Two folding arms of a quadcopter turn on ball bearings at (56, 32) and (56, -32), with z measured up from the belly. This part joins the two pivots across the top and holds the bearings' inner rings down. Those rings are 9 x 12 mm, with their upper faces at z = 54. The arms' roots turn around them, 14 mm in radius, with their tops at z = 56.2, and must stay free. A stop lug on each root, from z = 51.9 to 55.7, swings round 16.5 mm from the axis and comes as near the middle as y = ±15.5. M3 nuts are fixed in the frame on both axes, from z = 42.6 to 45.0.

Between the pivots lie two latches, tops at z = 51.4, on pins at x = 45.7 and 52.7, y = ±3.75. They must not climb off those pins, which end at z = 48.4. The craft's lid comes down on top and needs two magnets of 6.35 x 1.59 mm to hold to, at (54, ±10.5). It rests there at z = 58.2, and its rib reaches down in front of this part, at x = 63.3, to keep the lid from sliding back. Full thrust lifts each inner ring with up to 44 N. No heat source is near. Quantity: 50 a year.

The 44 N should go straight from ring to screw. At each end a boss 11.4 mm across reaches down to the inner ring and touches nothing that turns. An M3 x 14 screw passes through it, with its head sunk in a 2.2 mm counterbore below the lid, and its end passes 0.6 mm through the nut.

Between the bosses runs a strip 14 mm wide and 1.8 mm thick. Its underside is at z = 56.4, 0.2 mm above the arms' roots. A 2 mm thickening in the middle makes room for the magnets, which slide into slots from one edge and are glued under a 0.6 mm skin. It ends at y = ±15, 0.5 mm clear of the arms' stop lugs.

A block 6 x 14 mm hangs down to 0.3 mm above the latches. They can still bend sideways, but cannot rise off their pins.

With no heat nearby PLA will do. I print the bridge solid, on its top face, which gives the lid a flat seat.

The model, in CadQuery:

```python
"""Pivot bridge. It ties the front pivots, clamps their bearings, keeps the latches down and holds two of the lid's magnets.
The origin is midway between the pivots, on the strip's underside: (56, 0, 56.4) in the craft. z points up, as there."""

import cadquery as cq

BEARING_W = 6
MAGNET_ROOM = 6.6
MAGNET_SLOT = 1.8
MAGNET_COVER = 0.6
M3_HOLE = 3.4
M3_HEAD_ROOM = 6.4
WALL = 2
SHELF_Z = 42
FRONT_MAGNET = (54, 10.5)
BEAM = 14
PIVOT_X = 56
PIVOT_Y = 32
ARM_Z = SHELF_Z + 0.2
ARM_TOP = ARM_Z + BEAM
BEARING_Z = 48
BOSS_D = 11.4
BRIDGE_Z, BRIDGE_T, BRIDGE_W, FRONT_SEAT_Z = ARM_TOP + 0.2, 1.8, 14, 56
LATCH_Z = 44.4
LATCH_H = 7
LATCH_TOP = LATCH_Z + LATCH_H

PIVOTS = [(0, -PIVOT_Y), (0, PIVOT_Y)]
BRIDGE_MAGNETS = [
    (FRONT_MAGNET[0] - PIVOT_X, y, BRIDGE_T - MAGNET_COVER - MAGNET_SLOT)
    for y in (FRONT_MAGNET[1], -FRONT_MAGNET[1])
]


def magnet_slot(length):
    """A magnet lies under a skin, slid in from the slot's own +x and glued, since the printer makes no pause. In the bridge the slots are turned to open at the -x edge"""
    return (
        cq.Workplane("XY")
        .circle(MAGNET_ROOM / 2)
        .extrude(MAGNET_SLOT)
        .union(cq.Workplane("XY").box(length, MAGNET_ROOM, MAGNET_SLOT, centered=(False, True, False)))
    )


bridge = (
    cq.Workplane("XY")
    .slot2D(2 * PIVOT_Y + BRIDGE_W, BRIDGE_W, 90)
    .extrude(BRIDGE_T)
    .faces(">Z")
    .edges()
    .chamfer(0.35)
)
bosses = cq.Workplane("XY").pushPoints(PIVOTS).circle(BOSS_D / 2).extrude(-(BRIDGE_Z - BEARING_Z - BEARING_W))
magnet_bed = cq.Workplane("XY").rect(BRIDGE_W, 2 * FRONT_MAGNET[1] + 9).extrude(-WALL)
latch_stop = (
    cq.Workplane("XY")
    .center(3 - BRIDGE_W / 2, 0)
    .rect(6, BRIDGE_W)
    .extrude(-(BRIDGE_Z - LATCH_TOP - 0.3))
)
bridge = bridge.union(bosses).union(magnet_bed).union(latch_stop)

bridge = (
    bridge.copyWorkplane(cq.Workplane("XY", origin=(0, 0, BRIDGE_T)))
    .pushPoints(PIVOTS)
    .cboreHole(M3_HOLE, M3_HEAD_ROOM, BRIDGE_Z + BRIDGE_T - FRONT_SEAT_Z)
)
for place in BRIDGE_MAGNETS:
    bridge = bridge.cut(magnet_slot(8).rotate((0, 0, 0), (0, 0, 1), 180).translate(place))

result = bridge
```
